Wires lie loose across a test rig's steel plate, and I want them in a channel. This strip runs along the front, from 185 mm left of centre, where a motor's wires come down, to the plate's edge 325 mm right of centre. There is a clear lane 39 mm wide.

It holds two 1.8 mm wires, but use one section for all five strips on the plate. The fullest carries leads of 3.4 and 2.4 mm, two of 1.8 and two of 1.6.

A press-on cover closes it. The cover is 12 mm wide outside and stands 0.8 mm above the plate. Its two inward barbs are 9.3 mm apart, at 1.7 to 1.9 mm above the plate, and its ceiling is at 7.2 mm. We'd rather not drill the plate. One strip a year.

One strip a year means stock profile: white PVC mini-trunking, sawn to 510 mm, which is the 185 + 325 mm run. Nothing else is machined.

The 12 mm wide, 0.8 mm thick floor gives the adhesive backing its area, so the plate needs no holes, and the cover's edges rest on it. Two walls 0.8 mm thick rise to 4.5 mm with 7.8 mm between them. Up to the cover's ceiling that is at least 7.8 x 6.4 = 50 mm2, and the fullest set of leads takes 23 mm2, so they can be laid in without packing.

Outside each wall runs a ridge 0.4 mm proud, highest 2.7 to 2.9 mm above the plate, just over the cover's barbs. Its upper slope spreads the cover as it is pressed on. Its underside slopes 30 degrees from upright, so the cover holds but can still be peeled off from one end.

The part in CadQuery (millimetres):

```python
"""Front duct. Runs along z from its left end, 185 mm left of the plate's centre; y is up from the plate, and x = 0 is the strip's middle."""

import cadquery as cq

TRUNKS = (("Front", -317, 510), ("Second", -250, 285), ("Middle", -10, 265), ("Short", 66, 105), ("Rear", 306, 160))
DUCT_HALF = ((6, 0), (6, 0.8), (4.7, 0.8), (4.7, 2), (5.1, 2.7), (5.1, 2.9), (4.7, 3.8), (4.7, 4.5), (3.9, 4.5), (3.9, 0.8))


def whole_section(half):
    return [*half, *((-x, y) for x, y in reversed(half))]


TRUNK_L = {name: length for name, _, length in TRUNKS}
length = TRUNK_L["Front"]

outline = whole_section(DUCT_HALF)
result = cq.Workplane("XY").polyline(outline).close().extrude(length)
```
